This is one side wall of a tracked crawler's hull; we need 120 a year. Datum: the floor under mid-track, x aft, z up, in mm. Your inner face is 150 from the middle plane.

- Track drive: 112 diameter at (364, 112), must come out rearward. Its collar takes four M6 on radius 66, at 100, 145, 190 and 235° from +x.
- M10: (±58.7, 68), (±176, 68), (±176, 156), (407, 228), (−70, 236).
- M8: (−230, 100), (−230, 124), (−320, 68), (262, 68), (−25, 165), (138, 165), (−437, 238), (−415, 238), (52, 240), (78, 240).
- Lift pin: 16 spigot at (−285, 108).
- Idler bolt: M10, slides from x −376 to −334 at z 112.

The plate carries half of 4.3 kN. Tracks throw mud at it, in fresh water to 30 m. Stay within x ±470 and z 35 to 262.

The plate is a flat carrier for two dozen fixings, so it is laser-cut from 6 mm aluminium 6061-T6 and anodised against the water. With 2.2 kN spread over four rollers, bearing stress at the holes is small: even all of it on one M10 bolt gives 2200/(10 x 6) = 37 MPa.

The rear end is a fork 114 mm wide, open aft. It leaves 1 mm on each side of the 112 mm drive, which slides out once its collar is off. The collar's four holes all lie in the metal round the closed end of the fork.

The idler gets an 11 mm slot over its 42 mm of travel. The lift pin's hole is reamed to 16 mm, because it locates the pin; the bolt holes have normal clearance. Seven long round-ended windows between the bolts let mud through and save mass.

The model, in build123d:

```python
"""Hull plate. Forked at the rear, so that a track drive slides out once its collar is off.
Drawn flat in side view: x runs aft, y is the height above the floor, and the thickness lies along z."""

import math
from build123d import *

LINK_PITCH, LINKS, SPROCKET_TEETH = 56, 37, 11
WHEEL_BASE = (LINKS - SPROCKET_TEETH) * LINK_PITCH / 2
BELT_T = 12
TREAD_H = 10
WHEEL_R = 90
AXLE_Z = WHEEL_R + BELT_T + TREAD_H
SPROCKET_AT, IDLER_AT = (WHEEL_BASE / 2, AXLE_Z), (-WHEEL_BASE / 2, AXLE_Z)
ROLLER_R = 46
BOLT_X = 176
ROLLER_Z, STAY_Z = AXLE_Z - WHEEL_R + ROLLER_R, AXLE_Z + WHEEL_R - ROLLER_R
ROLLERS_AT = [(BOLT_X * k / 3, ROLLER_Z) for k in (-3, -1, 1, 3)]
STAYS_AT = [(-BOLT_X, STAY_Z), (BOLT_X, STAY_Z)]
HULL_T = 6
HULL_X = 450
HULL_LOW = 42
HULL_TOP = 252
IDLER_TRAVEL = (-12, 30)
TENSION_X = -230
TENSION_SCREW_OFFSET = 12
COLLAR_SCREWS = (66, (100, 145, 190, 235))
TENSION_SCREWS_AT = [(TENSION_X, AXLE_Z + k * TENSION_SCREW_OFFSET) for k in (-1, 1)]
MUD_WINDOWS = [(-105, 115, 170, 46), (140, 115, 240, 46), (56, 180, 120, 46), (-103, 182, 106, 46), (-305, 190, 210, 66), (250, 180, 100, 50), (245, 228, 250, 20)]
CROSS_BAR_AT = (407, 228)
BELLY_SCREWS_AT = [(-320, ROLLER_Z), (262, ROLLER_Z)]
DRIVE_D = 112
PIVOT_AT = (-285, 108)
BASE_SHAFT_AT = (-70, 236)
CRADLE_SCREWS_AT = [(-25, 165), (138, 165)]
FRONT_LEG_SCREWS_AT = [(-437, 238), (-415, 238)]
REAR_LEG_SCREWS_AT = [(52, 240), (78, 240)]
THREAD = {3: (0.5, 3.4, 2.5), 4: (0.7, 4.5, 3), 5: (0.8, 5.5, 4), 6: (1, 6.6, 5), 8: (1.25, 9, 6), 10: (1.5, 11, 8), 12: (1.5, 13, 10), 16: (1.5, 17, 14), 20: (1.5, 21, 17), 24: (1.5, 25, 19)}


def sin(angle):
    return math.sin(math.radians(angle))


def cos(angle):
    return math.cos(math.radians(angle))


def polar(radius, angle, centre=(0, 0)):
    return centre[0] + radius * cos(angle), centre[1] + radius * sin(angle)


def rounded_path(corners, closed=True):
    """Lines through corners (x, y) or (x, y, radius), in the plane z = 0."""
    runs = []
    for k, (x, y, *radius) in enumerate(corners):
        here = Vector(x, y)
        if not radius:
            runs.append([here])
            continue
        a, b = ((Vector(*corners[j % len(corners)][:2]) - here).normalized() for j in (k - 1, k + 1))
        half, r = a.get_angle(b) / 2, radius[0]
        runs.append([here + a * (r * cos(half) / sin(half)), here + (a + b).normalized() * (r / sin(half) - r), here + b * (r * cos(half) / sin(half))])
    edges = []
    for run, following in zip(runs, runs[1:] + runs[:closed]):
        if len(run) == 3:
            edges.append(Edge.make_three_point_arc(*run))
        if (following[0] - run[-1]).length > 1e-6:
            edges.append(Edge.make_line(run[-1], following[0]))
    return Wire(edges)


class Outline(BaseSketchObject):
    """A polygon through corners (x, y), rounded where a corner is (x, y, radius)."""

    def __init__(self, *corners, mode=Mode.ADD):
        face = Face(rounded_path(corners))
        super().__init__(face if face.normal_at().Z > 0 else -face, align=None, mode=mode)


class Holes(BaseSketchObject):
    """Round holes of one diameter in a sketch."""

    def __init__(self, d, spots):
        super().__init__(Compound([Pos(*spot) * Face(Wire.make_circle(d / 2)) for spot in spots]), align=None, mode=Mode.SUBTRACT)


def clear(size):
    return THREAD[size][1]


def collar_screws(centre=(0, 0)):
    return [polar(COLLAR_SCREWS[0], turn, centre) for turn in COLLAR_SCREWS[1]]


def idler_slot():
    """Forward to tension the track, back to take it off."""
    return SlotCenterPoint((IDLER_AT[0] + sum(IDLER_TRAVEL) / 2, AXLE_Z), (IDLER_AT[0] + IDLER_TRAVEL[1], AXLE_Z), clear(10), mode=Mode.SUBTRACT)


def lift(where, z):
    return where * Pos(0, 0, z)


def flip(where, z=0):
    return where * Location((0, 0, z), (180, 0, 0))


def spots(where, points, z=0, under=False):
    return [(flip if under else lift)(where * Pos(*point), z) for point in points]


x, fork = SPROCKET_AT[0], DRIVE_D / 2 + 1
with BuildPart() as plate:
    with BuildSketch():
        Outline((-HULL_X, HULL_TOP, 6), (-HULL_X, 72, 20), (-420, HULL_LOW, 20), (x + 30, HULL_LOW, 6), (x + 30, AXLE_Z - fork, 6), (x - fork, AXLE_Z - fork, fork),
                (x - fork, AXLE_Z + fork, fork), (HULL_X, AXLE_Z + fork, 12), (HULL_X, HULL_TOP, 12))
        Holes(clear(6), collar_screws(SPROCKET_AT))
        Holes(16, [PIVOT_AT])
        Holes(clear(10), [*ROLLERS_AT, *STAYS_AT, CROSS_BAR_AT, BASE_SHAFT_AT])
        Holes(clear(8), [*TENSION_SCREWS_AT, *BELLY_SCREWS_AT, *CRADLE_SCREWS_AT, *FRONT_LEG_SCREWS_AT, *REAR_LEG_SCREWS_AT])
        idler_slot()
        for x, z, length, high in MUD_WINDOWS:
            with Locations((x, z)):
                SlotOverall(length, high, mode=Mode.SUBTRACT)
    extrude(amount=HULL_T)

result = plate.part
```
